Something has to keep a 19 g lithium pouch cell, 43 x 25 mm, from rattling in a toy drone's battery bay. The cell's flat underside lies 2.5 mm above the inner face of the bay's door, whose side flanges stand 25.6 mm apart, and it should be pressed upward with about 3 N, yet be free to swell by 1 mm as it ages. The piece stays on the door when the owner changes the cell, and 50,000 are needed a year.

The gap will shrink from 2.5 to 1.5 mm as the cell swells, so the filler must be soft over a long travel. A moulded rib or a thin rubber strip would press hard on the pouch. I use soft polyurethane foam, 3 mm thick: it is squeezed by 0.5 mm when new and by half its height at full swelling.

At 30 x 18 mm it spreads 3 N over 540 mm², or under 6 kPa, which a pouch cell takes easily. The same 3 N is 16 times the cell's weight, enough to hold it through ordinary knocks. The pad is smaller than the cell all round, so it never bears on the pouch's edges and stays clear of the flanges.

A flat outline with R1 corners is cut from foam strip with a simple steel-rule die. Adhesive holds it to the door.

The model, in OpenSCAD:

```openscad
// Battery pad.

$fn = 96;

pad_size = [30, 18, 3];  // soft polyurethane foam, squeezed to 2.5 with 3 N; the cell may swell 1 mm into it
pad_r = 1;

module pad() {
    linear_extrude(height = pad_size[2])
        offset(r = pad_r)
            square([pad_size[0] - 2 * pad_r, pad_size[1] - 2 * pad_r], center = true);
}

pad();
```
